- A drone's wheeled head swings ±10° about an upright pin at the end of its boom. This plate and one above it form the yoke that joins the head's crossbar to that pin.
- Datum: the crossbar's middle; x back toward the craft. The plates' inner faces are 28 mm apart.
- Crossbar clamps at y ±40, with M3 screws from above at (±15.5, ±40).
- Pin at (35, 0): an 8 mm shoulder ends on this plate, and its M6 end passes through to a nut.
- Stop sleeves, 20 mm across, at (95, ±33.1), each on an M3 screw from above.
- Worst case: 200 N on one wheel, 635 mm off centre, turns the head against a stop. Pin and stop, 60 mm apart, then take about 2 kN, half of it in each plate.
- Keep it light; it hangs at the nose. 12 a year, outdoors.

The large forces lie in the plane of the plate, so a flat 2 mm sheet of 6061 does the job, cut by laser. Just under its shoulder the pin is necked to about 4.6 mm, for longer than the plate is thick. There 1 kN in 2 mm of plate gives 109 MPa of bearing pressure, well below the 276 MPa at which 6061-T6 yields.

The outline runs from the crossbar clamps back past the stops. It is 94 mm wide at the front and narrows to 82 mm at the rear, so the stop screws keep metal round them. Two windows take out weight. The rails beside the rear one are about 18 mm wide and carry the stop's force to the pin.

All screws come from above, so the six M3 holes are cut at 4.2 mm for clinch nuts; only the pin's nut needs a spanner below. The pin's hole places the head. The laser cuts only a pilot there, and a jig drills it to 6.1 mm; the shoulder then rests on the plate round it. The neck is 1.5 mm smaller than the hole, so the hole alone would let the pin shift by 0.75 mm each way, and the nut's grip must hold it. Centre the pin and tighten the nut by 5 N m beyond its running torque: that clamps the plate with about 4.2 kN and, at a friction of 0.15 on both faces, holds 1.25 kN against the 1 kN.

The part in CadQuery (millimetres):

```python
"""Lower pivot plate. x and y start at the crossbar's middle; z = 0 is the plate's underside, 16 mm below it."""

import math
import cadquery as cq

CLINCH_HOLE = 4.2
CLAMP_PITCH = 31
PLATE = 2
BOOM = 30
PIVOT = 35
PIVOT_CLAMPS = (-40, 40)
PIN_THREAD = 6
BUFFER_D = 20
BUFFER_BACK = 60
BUFFER_TOUCH = 7.5
BUFFER_Y = ((BOOM + BUFFER_D) / 2 + BUFFER_BACK * math.sin(math.radians(BUFFER_TOUCH))) / math.cos(math.radians(BUFFER_TOUCH))
SIDES = (1, -1)


def both_sides(points):
    return [*points, *((x, -y) for x, y in reversed(points))]


def rounded(points, radius):
    return cq.Workplane("XY").polyline(points).close().extrude(PLATE).edges("|Z").fillet(radius)


BUFFERS = [(PIVOT + BUFFER_BACK, s * BUFFER_Y) for s in SIDES]
PIVOT_SCREWS = [(s * CLAMP_PITCH / 2, y) for y in PIVOT_CLAMPS for s in SIDES] + BUFFERS
LOWER_PIN_HOLE = PIN_THREAD + 0.1

outline = both_sides([(PIVOT + BUFFER_BACK + 9, 41), (21, 47), (-21, 47)])
windows = [both_sides([(18, 27), (-10, 27)]), both_sides([(PIVOT + BUFFER_BACK - 6, 25), (PIVOT + 17, 25)])]

result = rounded(outline, 4)
for window in windows:
    result = result.cut(rounded(window, 6))

result = (
    result.faces(">Z").workplane(origin=(0, 0, PLATE))
    .pushPoints(PIVOT_SCREWS).hole(CLINCH_HOLE)
    .pushPoints([(PIVOT, 0)]).hole(LOWER_PIN_HOLE)
)
```
